This post props a shelf, from which a camera boom may hang, above the side deck of a submersible. Its foot is welded to a flat 12 mm wall, and its head to the underside of a 12 mm plate exactly 1,658 mm above. When the craft is hoisted, the boom presses the post down with about 4 kN. Hoses are tied along it. It must also stand the sea at 9.1 MPa. The yearly need is two, one for each side.

A long, lightly loaded strut has to resist buckling and the sea. Round tube does both, and hoses tie to it easily. In 6061-T6, 60 mm across with a 6 mm wall, it buckles at π² x 69,000 x 376,000 / 1,658² = 93 kN with pinned ends, against 4 kN.

Closed by its welds, it stays dry. The wall then carries 9.1 x 30 / 6 = 46 MPa, and the 12 mm plates span only its 48 mm bore, at about 27 MPa. So it needs no flood holes. Both neighbours are flat and level, so the tube is just sawn square to 1,658 mm.

CAD program (build123d, mm):

```python
"""Deck post."""

from build123d import *

BOX_H = 100
KEEL_Z = 430
KEEL_TOP = KEEL_Z + BOX_H
THIN_TUBE = (60, 6)
OUTRIGGER_Z = 2200
HANGING = (Align.CENTER, Align.CENTER, Align.MAX)


def bore(diameter, depth):
    """In a part being built: a hole down from each current location."""
    Cylinder(diameter / 2, depth, align=HANGING, mode=Mode.SUBTRACT)


def pipe(diameter, wall):
    with BuildSketch() as sketch:
        Circle(diameter / 2)
        Circle(diameter / 2 - wall, mode=Mode.SUBTRACT)
    return sketch.sketch


section = pipe(*THIN_TUBE)
length = OUTRIGGER_Z - 12 - KEEL_TOP
cuts = ()
holes = ()

with BuildPart() as part:
    with BuildSketch(Plane.XY.offset(-200 * any(z == 0 for z, _ in cuts))):
        add(section)
    extrude(amount=length + 200 * len(cuts))
    for z, normal in cuts:
        split(bisect_by=Plane((0, 0, z), z_dir=normal), keep=Keep.TOP)
    for place, diameter, depth in holes:
        with Locations(place):
            bore(diameter, depth)

result = part.part
```
